- Load-bearing skin of a prosthetic upper arm, between shoulder hinge and elbow turntable. Datum: elbow axis; z up the arm, x back, y outward.
- Below: a bonded ring, 58 mm across up to z 68.2. Its 61 mm flange supports the shell at z 54.5, where the skin is 65 mm across. A 67 mm band round the flange meets the shell there, with a seam between them.
- Hinge axis: along x at z 178. Two steel leaves, 12 mm wide, hang from it, outer faces at x ±38.8. From 11.5 mm below the axis they lean in 12°, ending 64 mm below it.
- Leaf threads: M3 at z 149 and 119.6.
- Hinge springs, 15 mm across, and their screws reach x ±45.5; a key sets them from outside.
- Under the springs: washers, 18 mm across, out to x ±41.2. The leaves' heads and a 4 mm stop pin at each hinge need a 13.3 mm radius about the axis, out to x ±38.8.
- A 36.5 mm radius shoulder cup nests inside. Above it the cap stands 38 mm out at z 196. The arm swings 80° outward.
- Body side: stay below z 165, except at the hinges.
- Loads: 11.5 N·m across both leaves, 7.2 N·m twist, each as its joint slips.
- Sweat; 60 a year, each to its wearer.

Each shell fits one person, so I print it in PA12 powder, standing on its ring seat. The general wall is 2.5 mm.

The ring slides into a 58.2 mm bore, which leaves 0.1 mm all round for adhesive. A print of this size can come out 0.3 mm tight, so I sand the bore until the ring goes in freely. A thicker collar surrounds it.

Each leaf takes half the slip moment, 5.75 N·m. Over screws 30 mm apart that is about 190 N at each. Pads therefore thicken the wall, and each leaf lies in a recess 1.2 mm deep with 0.2 mm side play. Countersunk screws enter from outside through 2.7 mm of nylon. Their heads sit without play and take the load first: 190 N on 8.4 mm² of cone is 23 MPa, about half of what PA12 bears. The recess's edges catch the leaf only if it shifts by 0.2 mm.

Two ears, about 20 mm wide and up to z 192, cover the hinges. Between them the body-side rim stops at z 163.5. The outer rim drops to z 139, since a higher one would run into the cap at full swing. A 15.6 mm hole, lengthened by 1.5 mm up the arm, lets the key reach each hinge screw. Just below each hole, the room for the washers would leave only 0.7 mm of nylon under a plain skin, in a lip 1.6 mm high that would soon crack. From 2 mm below that room up to the middle of the hole, each ear's skin is therefore raised by 1 mm on the outside, which makes the lip 1.7 mm thick.

The part in CadQuery (millimetres):

```python
"""Upper arm shell."""

import math

import cadquery as cq


def sin(angle):
    return math.sin(math.radians(angle))


def cos(angle):
    return math.cos(math.radians(angle))


CLEAR = {2.5: 2.9, 3: 3.4, 4: 4.5, 5: 5.3}
COUNTERSUNK = 2.24
PRINT_PLAY = 0.2
TAKE_UP = 0.4  # left free round the hinge's washers, leaf heads and stop pins
RINGS, RING_POINTS = 36, 56
WALL = 2.5
SHOULDER_Z = 178
UPPER_ROWS = ((54.5, -32.5, 32.5, -32.5, 32.5, 2), (75, -35, 32, -33.5, 33.5, 2), (100, -36.5, 32, -34, 34, 2), (124, -37, 34, -35, 35, 2),
              (145, -37.5, 37.5, -36.5, 36.5, 2), (163, -40.5, 40.5, -37.5, 37.5, 2), (178, -45.5, 45.5, -40, 40, 2), (194, -51, 51, -44, 44, 2))
ARMPIT_Z, EAR_TOP, EAR_INNER, EAR_OUTER = 163.5, 192, -11, 9.5
SWING_CUT = ((EAR_OUTER, SHOULDER_Z), (8.5, 153), (27, 139))  # the outer rim is cut down for the arm to swing out
STRAP_FACE = 35.3  # outer face of the cap's steel straps, where the hinge's washers begin, from the arm's axis
EYE_RADIUS = 9
FRICTION_T = 0.5
PRESSURE_T = 1.9
LEAF_T = 3.04
LEAF_WIDTH = 12
LEAF_KNEE = 10
LEAF_LENGTH = 54
LEAF_RADIUS = 4
LEAF_FOLD = 12
LEAF_SCREWS, LEAF_GRIP = (18, 48), 2.7  # along the leaf; shell under the head
LEAF_FACE = STRAP_FACE + FRICTION_T + LEAF_T
PRESSURE_Z = 2 * FRICTION_T + LEAF_T  # out from the strap
PIVOT_LENGTH = PRESSURE_Z + PRESSURE_T
EAR_HOLE, EAR_HOLE_RISE = 15.6, 1.5  # a key reaches the hinge screw through the ear
EAR_PAD, EAR_PAD_FOOT = 1, 2  # raises the ear's skin over the thin lip below that hole; how far it starts below the washers' room
STOP_PIN = 4
STOP_RADIUS = (LEAF_WIDTH + STOP_PIN) / 2 / sin(45)
TABLE_Z = 50
CORK_T = 1.2
RING_Z = TABLE_Z + CORK_T
RING_D = 58
RING_H = 17
BAND_D = 67
SEAM_D, SEAM_H = 63, 0.8  # the seam between upper arm and band


def ring(z, x0, x1, y0, y1, fullness):
    """The points of a closed level section, x0 to x1 and y0 to y1 wide. A fullness of 2 is an ellipse."""
    points = []
    for k in range(RING_POINTS):
        u, v = -sin(360 * k / RING_POINTS), cos(360 * k / RING_POINTS)
        size = (abs(u) ** fullness + abs(v) ** fullness) ** (1 / fullness)
        points.append(cq.Vector((x0 + x1) / 2 + (x1 - x0) / 2 * u / size, (y0 + y1) / 2 + (y1 - y0) / 2 * v / size, z))
    return points


def even(rows, count):
    """Rows at even steps, on curves that pass through the given ones and never overshoot them."""
    steps = [max(math.hypot(b[0] - a[0], b[i] - a[i]) for i in (3, 4)) for a, b in zip(rows, rows[1:])]
    rates = [[(v - u) / h for u, v in zip(a, b)] for a, b, h in zip(rows, rows[1:], steps)]
    slopes = [rates[0], *([2 * p * q / (p + q) if p * q > 0 else 0 for p, q in zip(a, b)] for a, b in zip(rates, rates[1:])), rates[-1]]
    run, out = [sum(steps[:i]) for i in range(len(steps) + 1)], []
    for i in range(count):
        s = run[-1] * i / (count - 1)
        k = min(sum(r <= s for r in run), len(steps)) - 1
        t, h = (s - run[k]) / steps[k], steps[k]
        out.append([(1 + 2 * t) * (1 - t) ** 2 * a + t * (1 - t) ** 2 * h * p + t * t * (3 - 2 * t) * b + t * t * (t - 1) * h * q
                    for a, b, p, q in zip(rows[k], rows[k + 1], slopes[k], slopes[k + 1])])
    return out


def inward(rings, wall):
    """The rings of the room behind a wall. At the open ends they reach just past the rim."""
    out = []
    for i, points in enumerate(rings):
        before, after = rings[max(i - 1, 0)], rings[min(i + 1, len(rings) - 1)]
        out.append([p - (points[(k + 1) % RING_POINTS] - points[k - 1]).cross(after[k] - before[k]).normalized() * wall for k, p in enumerate(points)])
    for end, past in ((0, -0.5), (-1, 0.5)):
        z = rings[end][0].z + past
        out[end] = [cq.Vector(p.x, p.y, z) for p in out[end]]
    return out


def body(rows, wall=0):
    """A smooth solid through rows; with a wall, the room inside it."""
    rings = [ring(*row) for row in even(rows, RINGS)]
    if wall:
        rings = inward(rings, wall)
    skin = cq.Face.makeSplineApprox([[*points, points[0]] for points in rings], tol=0.08, minDeg=3, maxDeg=4)
    ends = [cq.Face.makeFromWires(cq.Wire.assembleEdges([edge])) for edge in skin.Edges() if edge.IsClosed()]
    return cq.Workplane(obj=cq.Solid.makeSolid(cq.Shell.makeShell([skin, *ends])))


def rod(d, z0, z1):
    return cq.Workplane("XY", origin=(0, 0, z0)).circle(d / 2).extrude(z1 - z0)


def block(x0, x1, y0, y1, z0, z1):
    return cq.Workplane("XY", origin=(x0, y0, z0)).box(x1 - x0, y1 - y0, z1 - z0, centered=False)


def countersunk(d, depth, above=3):
    """A clearance hole with the seat of an ISO 10642 head at z = 0."""
    hole, head = CLEAR[d] / 2, COUNTERSUNK * d / 2
    return (
        cq.Workplane("XZ")
        .polyline([(0, -depth), (hole, -depth), (hole, hole - head), (head, 0), (head, above), (0, above)])
        .close()
        .revolve(360, (0, 0, 0), (0, 1, 0))
    )


def placed(tool, places):
    """Copies of a tool at these locations."""
    return cq.Workplane(obj=cq.Compound.makeCompound([tool.val().moved(place) for place in places]))


def beyond_bend(x, t, radius, angle):
    """The underside of the flat that follows a bend at x; a positive angle folds up."""
    centre = t + radius if angle > 0 else -radius
    return cq.Location((x, 0, centre)) * cq.Location((0, 0, 0), (0, 1, 0), -angle) * cq.Location((0, 0, -centre))


FLIP = cq.Location((0, 0, 0), (1, 0, 0), 180)
SIDES = (cq.Location(), cq.Location((0, 0, 0), (0, 0, 1), 180))
LEAF_PLACE = cq.Location(cq.Plane(origin=(LEAF_FACE, 0, SHOULDER_Z), xDir=(0, 0, -1), normal=(-1, 0, 0)))
LEAF_SHANK = beyond_bend(LEAF_KNEE, LEAF_T, LEAF_RADIUS, LEAF_FOLD)
PIVOT_PLACE = cq.Location((STRAP_FACE, 0, SHOULDER_Z), (0, 1, 0), 90)

bottom, ring_top = UPPER_ROWS[0][0], RING_Z + RING_H
shanks = [side * LEAF_PLACE * LEAF_SHANK for side in SIDES]
screws = [shank * cq.Location((x, 0, -LEAF_GRIP)) * FLIP for shank in shanks for x in LEAF_SCREWS]

room = (
    body(UPPER_ROWS, WALL)
    .cut(rod(2 * BAND_D, bottom - 1, ring_top))  # collar for the ring
    .cut(placed(block(3, LEAF_LENGTH + 2, -LEAF_WIDTH / 2 - 2, LEAF_WIDTH / 2 + 2, -10, 1.2), shanks))  # pads under the leaves
)

# raised skin, up to the middle of the ears' holes; the rim's cut leaves it on the ears alone
raised = body(UPPER_ROWS, -EAR_PAD).intersect(
    block(-70, 70, -70, 70, SHOULDER_Z - EYE_RADIUS - TAKE_UP - EAR_PAD_FOOT, SHOULDER_Z + EAR_HOLE_RISE / 2)
)
shell = (
    raised.union(body(UPPER_ROWS))
    .cut(room)
    .cut(rod(RING_D + PRINT_PLAY, bottom, ring_top + 1))
    .faces("<Z")
    .edges("%CIRCLE")
    .chamfer(0.5)
)
seam = cq.Workplane("XY", origin=(0, 0, bottom - 1)).circle(BAND_D).circle(SEAM_D / 2).extrude(SEAM_H + 1)
shell = (
    shell.cut(seam)
    .cut(placed(block(-1, LEAF_LENGTH + PRINT_PLAY, -LEAF_WIDTH / 2 - PRINT_PLAY, LEAF_WIDTH / 2 + PRINT_PLAY, 0, 5), shanks))
    .cut(placed(countersunk(3, 4, above=8), screws))
)

rim = (
    cq.Sketch()
    .polygon([(-60, ARMPIT_Z), (EAR_INNER, ARMPIT_Z), (EAR_INNER, EAR_TOP), (EAR_OUTER, EAR_TOP), *SWING_CUT, (60, SWING_CUT[-1][1]),
              (60, EAR_TOP + 20), (-60, EAR_TOP + 20), (-60, ARMPIT_Z)])
    .vertices(cq.selectors.BoxSelector((-50, 100, -1), (50, EAR_TOP + 10, 1)))
    .fillet(9)
)
shell = shell.cut(cq.Workplane("YZ").placeSketch(rim).extrude(70, both=True))

# room for washers, leaf and stop pin; the springs stand in the ear's hole, cut below
pivots = [side * PIVOT_PLACE for side in SIDES]
shell = (
    shell.cut(placed(rod(2 * (EYE_RADIUS + TAKE_UP), -1, PIVOT_LENGTH + PRINT_PLAY), pivots))
    .cut(placed(rod(2 * (STOP_RADIUS + TAKE_UP) + STOP_PIN, -1, FRICTION_T + LEAF_T + PRINT_PLAY), pivots))
)
ear_holes = (
    cq.Workplane("YZ", origin=(0, 0, SHOULDER_Z + EAR_HOLE_RISE / 2))
    .slot2D(EAR_HOLE_RISE + EAR_HOLE, EAR_HOLE, 90)
    .extrude(70, both=True)
)

result = shell.cut(ear_holes)
```
